Three M3 set screws press a hardened guide rail sideways to take the play out of a ball guide. Something must stand between them, so that the turning screw points neither score the rail's back nor drag it along.

Take the middle of the rail's back, at ball height, as datum. The screws press there and 15.2 mm to either side. The rail is 50 mm long. The carriage wall behind it lies 0.7 mm away, and the rail still needs some of that gap for adjustment. End plates leave 50.8 mm of length; above the datum there is 3.4 mm of room up to the carriage's roof, below it 4.3 mm down to the stage's base, over which carriage, rail and screws travel. The fitter lays the piece in by hand after the rail. Quantity: 900 a year.

A hard, flat strip does this without any fastening, because the screws and the rail hold it between them. I cut it by laser from 0.5 mm stainless spring steel 301: hard enough for the screw points, and thin enough to leave the rail 0.2 mm of adjustment in the 0.7 mm gap.

It is 50 mm long, like the rail, so the end plates keep it in place lengthwise with 0.4 mm to spare at each end. At 6.4 mm high and centred on the screws, it clears the roof by 0.2 mm and the base by 1.1 mm. Until the screws grip it, though, nothing holds it at that height: with the stage upright it drops onto the base, and clamped there it would scrape along it at every stroke. So the fitter tightens the screws with the stage upside down; the strip then lies against the roof, 1.3 mm clear of the base. The corners have a 1 mm radius. Tumbling takes off the laser's burr, which would otherwise hold the strip off the rail and make the preload uneven.

The model, in build123d:

```python
"""Preload strip."""

from build123d import *

BALL_Y, BALL_Z = 17.65, 10.1
RAIL_GAP = 2.0
CAGE_R = 1.0
STRIP_H = 6.4
STRIP_T = 0.5
ROOF = 13.5
CHANNEL_Y = 25.0
OUTER_PITCH = 19.0
OUTER_Y = 22.6
OUTER_X = (-OUTER_PITCH, 0, OUTER_PITCH)
OUTER_RAIL = (50.0, CHANNEL_Y - BALL_Y - RAIL_GAP / 2, 6.8, ROOF - BALL_Z, CHANNEL_Y - OUTER_Y, OUTER_X, 0)

with BuildPart() as strip:
    with BuildSketch():
        RectangleRounded(OUTER_RAIL[0], STRIP_H, CAGE_R)
    extrude(amount=STRIP_T)

result = strip.part
```
